Both sides of a robot's forked wrist need a lid, one over a belt drive and the other over a coiled cable, 800 lids a year in all. Each side is a flat face with a long oval outline: from the wrist axis it has a nose of 55 mm radius, flanks 110 mm apart, and a tail 235 mm back. On one side two pulleys of 42 mm, at 0 and 157.5 mm back, stand 13 mm out of the face, with end screws up to 17.3 mm; on the other a drum of 74 mm round the axis stands 17 mm out. M4 threads lie at 49.5 mm ahead on the middle line, and at 26, 123 and 200 mm back, 49.5, 49.2 and 38.2 mm to each side. The wrist works close to welds and fixtures.

I want one lid for both sides, so that one pattern and one spare will do. The outline is symmetrical about its long axis, and the inside has room for the taller of either side's parts.

The end screws ask for 17.3 mm. The inside is 19 mm deep and the roof 4 mm thick, so the lid is 23 mm high. From 6.5 mm up, the sides slope to a smaller flat top, which slips past fixtures better than a square edge would. At the nose the inner top still has a radius of 39 mm, against the drum's 37.

A356, sand-cast and painted, stands sparks and knocks. The rim is 5 mm wide and milled flat for a bead of sealant. Seven M4 screws sit in notches 10 mm wide, milled down to 7 mm above the face. Their heads, 4 mm high, stay inside the oval outline and 12 mm below the flat top, but their outer edges still stand out of the slope, by 0.7 mm at the nose and about 2 mm at the tail.

CAD program (FreeCAD, mm):

```python
"""Wrist cover."""

import FreeCAD as App
import Part
from FreeCAD import Vector
import math

CLEAR = {3: 3.4, 4: 4.5, 5: 5.5, 6: 6.6, 8: 9, 10: 11, 12: 13.5, 14: 15.5}


def polar(r, angle, about=(0, 0)):
    return about[0] + r * math.cos(math.radians(angle)), about[1] + r * math.sin(math.radians(angle))


def grid(us, vs):
    return [(u, v) for u in us for v in vs]


COVER_WALL = 4
HEAD_R = 55
HEAD_OVAL, FACE_OVAL = (HEAD_R, -110, 45, -235), (44, -60, 25, -206)  # nose radius, end of the straight, tail radius, tail
WRIST_COVER_H = 23
WRIST_COVER_BOLTS = [(49.5, 0), *grid((-26,), (-49.5, 49.5)), *grid((-123,), (-49.2, 49.2)), *grid((-200,), (-38.2, 38.2))]
size, head = 4, 7  # the screws, and the level at which their heads bear
rim = 5
notch = 10


def oval(sizes, inset=0, z=0):
    """The outline of the wrist covers: a round nose, straight flanks, and a tail of three arcs."""
    h, straight, r, tail = sizes[0] - inset, sizes[1], sizes[2] - inset, sizes[3] + inset
    gap = straight - tail - r
    flank = (gap**2 + h**2 - r**2) / (2 * (h - r))
    angle = math.degrees(math.atan2(flank - h, -gap))
    x, y = polar(r, angle, (tail + r, 0))
    mx, my = polar(flank, (90 + angle) / 2, (straight, h - flank))
    return Part.Wire([
        Part.Arc(Vector(0, -h, z), Vector(h, 0, z), Vector(0, h, z)).toShape(),
        Part.LineSegment(Vector(0, h, z), Vector(straight, h, z)).toShape(),
        Part.Arc(Vector(straight, h, z), Vector(mx, my, z), Vector(x, y, z)).toShape(),
        Part.Arc(Vector(x, y, z), Vector(tail, 0, z), Vector(x, -y, z)).toShape(),
        Part.Arc(Vector(x, -y, z), Vector(mx, -my, z), Vector(straight, -h, z)).toShape(),
        Part.LineSegment(Vector(straight, -h, z), Vector(0, -h, z)).toShape(),
    ])


def notches():
    """Each screw's place, and a point outside the rim to which its notch runs."""
    edge = oval(HEAD_OVAL)
    places = []
    for u, v in WRIST_COVER_BOLTS:
        spot = Vector(u, v, 0)
        nearest = edge.distToShape(Part.Vertex(spot))[1][0][0]
        way = (nearest - spot).normalize()
        places.append((spot, spot + way * 16))
    return places


def notch_tool(screw_at, out):
    """A slot with a round end about the screw, open past the rim."""
    lift = Vector(0, 0, head)
    a, b = screw_at + lift, out + lift
    way = (b - a).normalize()
    side = Vector(-way.y, way.x, 0) * (notch / 2)
    end = Part.Arc(a + side, a - way * (notch / 2), a - side).toShape()
    sides = Part.makePolygon([a - side, b - side, b + side, a + side])
    return Part.Face(Part.Wire([end, *sides.Edges])).extrude(Vector(0, 0, WRIST_COVER_H))


def cover_body():
    return Part.makeLoft([oval(HEAD_OVAL), oval(HEAD_OVAL, 0.2, head - 0.5), oval(FACE_OVAL, 0, WRIST_COVER_H)], True, True)


def cover_room():
    top = WRIST_COVER_H - COVER_WALL
    room = Part.makeLoft([oval(HEAD_OVAL, rim, -5), oval(HEAD_OVAL, rim, head - 1), oval(FACE_OVAL, COVER_WALL + 1, top)], True, True)
    room = room.makeFillet(3, [e for e in room.Edges if abs(e.CenterOfMass.z - top) < 0.01])
    posts = [Part.makeCone(notch / 2 + 3.5, notch / 2 + 4.5, WRIST_COVER_H + 5, Vector(u, v, -5)) for u, v in WRIST_COVER_BOLTS]
    return room.cut(posts)


dish = cover_body().cut(cover_room())
dish = dish.cut([notch_tool(screw_at, out) for screw_at, out in notches()])
dish = dish.cut([Part.makeCylinder(CLEAR[size] / 2, head, Vector(u, v, 0)) for u, v in WRIST_COVER_BOLTS])

result = dish.removeSplitter()
Part.show(result)
```
